- Joins a rotor motor to the end of a spraying drone's arm, and carries a spray nozzle's rod below it.
- Datum: arm tube axis, directly under the motor shaft.
- Arm tube: 29.92 mm across over its last 30 mm, centred on the datum, with a 3.1 mm cross hole there. Its end stays open for wires and hose.
- Motor base: flat underside with four M4 threads, 18 mm along the arm by 45 mm across, and a central 24.02 mm recess. In the recess a wave washer, 23.5 mm outside and 20 mm inside, must be held 5 mm above that underside. A 15 mm washer and screw head turn inside it.
- Nozzle rod: 12 mm across, hanging upright; its top is 17 mm below datum, with a 3.1 mm cross hole at 20.5 mm. A rubber bush, 16 mm across and 8 mm long, steadies it.
- Loads: 114 N of lift and 4.3 N m about the shaft; vibration at 50 Hz; spray.
- Quantity: 1,200 a year.

Motor, tube and rod meet here on one upright line, so one block milled from 6061-T6 takes all three. It is 30 mm long, the length of the turned tube end.

On top, a 4 mm flange 54 mm wide takes the four motor screws from below. The block between them is 35 mm wide, which leaves 1.5 mm beside the screw heads. A 23.98 mm pilot, 5 mm high, centres the motor and holds the wave washer at its height. Its 20 mm bore clears the turning screw.

Underneath, the bore opens into jaws 22 mm wide, split by a 1.5 mm slit and closed by two M3 screws. A cross bolt through block and tube stops slip and twist even if the jaws relax.

The rod hangs on its own bolt in a 13 mm bore, with 0.5 mm of room all round, and otherwise touches only the rubber bush at the foot. A stiff rod in the slit would otherwise keep the jaws from closing on the tube.

The bore ends 16.5 mm below datum, 0.5 mm above the rod's top. If it ended level with the rod, at 17 mm, a small error in either part would keep the rod's bolt from going in. The gap leaves 1.5 mm of metal under the tube.

The model, in CadQuery:

```python
"""Motor mount."""

import cadquery as cq

CLEAR = {3: 3.4, 4: 4.5, 5: 5.5}
CLOSE = {3: 3.1, 4: 4.1}  # where the screw or pin locates
LEAD_IN = 0.5
TUBE_D = 30
SLEEVE_FILLET = 6.5
SLIT_W = 1.5
MOUNT_L, MOUNT_W, MOUNT_TOP, FLANGE_W, FLANGE_T = 30, 35, 25, 54, 4
JAW_W, JAW_Z, JAW_SCREW_X, JAW_SCREW_Z = 22, -31, 11.5, -25
MOTOR_SCREWS = (18, 45)
PILOT_H, PILOT_BORE, PILOT_PLAY = 5, 20, 0.04
ROD_TOP, ROD_GAP = -17, 0.5  # the bore ends clear of the rod's top, so that the rod's bolt goes in
ROD_BUSH_D, ROD_BUSH_L, ROD_ROOM, ROD_PIN_Z = 16, 8, 13, -20.5  # the rod hangs on a bolt and lies in rubber, so that the jaws close on the arm tube
BEARING = (12, 24, 6)  # 6901, sealed, C3
SLIDE_D = BEARING[1] + 0.02


def lead_in(mouth, direction, diameter, size=LEAD_IN):
    cone = cq.Solid.makeCone(
        diameter / 2 + size, diameter / 2 - size / 2, 1.5 * size, cq.Vector(*mouth), cq.Vector(*direction)
    )
    return cq.Workplane(obj=cone)


STANDING = (True, True, False)
UP = (0, 0, 1)

# the sleeve around the arm tube, with the jaws blended on
jaws = cq.Workplane("XY", origin=(0, 0, JAW_Z)).box(MOUNT_L, JAW_W, -JAW_Z, centered=STANDING)
root_z = -((MOUNT_W / 2) ** 2 - (JAW_W / 2) ** 2) ** 0.5
mount = (
    cq.Workplane("YZ")
    .circle(MOUNT_W / 2)
    .extrude(MOUNT_L / 2, both=True)
    .union(jaws)
    .edges(cq.selectors.BoxSelector((-1, -JAW_W / 2 - 1, root_z - 0.5), (1, JAW_W / 2 + 1, root_z + 0.5)))
    .fillet(SLEEVE_FILLET)
)

# the motor's seat
flange = (
    cq.Workplane("XY", origin=(0, 0, MOUNT_TOP - FLANGE_T))
    .box(MOUNT_L, FLANGE_W, FLANGE_T, centered=STANDING)
)
pilot = (
    cq.Workplane("XY", origin=(0, 0, MOUNT_TOP))
    .circle((SLIDE_D - PILOT_PLAY) / 2)
    .extrude(PILOT_H)
    .faces(">Z")
    .edges()
    .chamfer(LEAD_IN)
    .cut(cq.Workplane("XY", origin=(0, 0, MOUNT_TOP)).circle(PILOT_BORE / 2).extrude(PILOT_H))
)
motor_holes = (
    cq.Workplane("XY")
    .rarray(*MOTOR_SCREWS, 2, 2)
    .circle(CLEAR[4] / 2)
    .extrude(MOUNT_TOP + PILOT_H)
)
mount = (
    mount.union(cq.Workplane("XY").box(MOUNT_L, MOUNT_W, MOUNT_TOP, centered=STANDING))
    .union(flange)
    .union(pilot)
    .cut(motor_holes)
)

# the arm tube's bore
mount = mount.cut(cq.Workplane("YZ").circle(TUBE_D / 2).extrude(MOUNT_L, both=True))
mount = mount.cut(lead_in((-MOUNT_L / 2, 0, 0), (1, 0, 0), TUBE_D))

# the rod's bore, its bush and the slit
mount = (
    mount.cut(cq.Workplane("XY", origin=(0, 0, ROD_TOP + ROD_GAP)).circle(ROD_ROOM / 2).extrude(JAW_Z))
    .cut(cq.Workplane("XY", origin=(0, 0, JAW_Z)).circle(ROD_BUSH_D / 2).extrude(ROD_BUSH_L))
    .cut(lead_in((0, 0, JAW_Z), UP, ROD_BUSH_D))
    .cut(cq.Workplane("XY", origin=(0, 0, JAW_Z)).box(MOUNT_L, SLIT_W, -JAW_Z, centered=STANDING))
)

# the pins, and the jaw screws: clear on one side, threaded on the other
pins = (
    cq.Workplane("XZ")
    .pushPoints([(0, 0), (0, ROD_PIN_Z)])
    .circle(CLOSE[3] / 2)
    .extrude(MOUNT_W, both=True)
)
screws = [(side * JAW_SCREW_X, JAW_SCREW_Z) for side in (1, -1)]
mount = (
    mount.cut(pins)
    .cut(cq.Workplane("XZ").pushPoints(screws).circle(CLEAR[3] / 2).extrude(-JAW_W))
    .cut(cq.Workplane("XZ").pushPoints(screws).circle(3 / 2).extrude(JAW_W))
)

result = mount
```
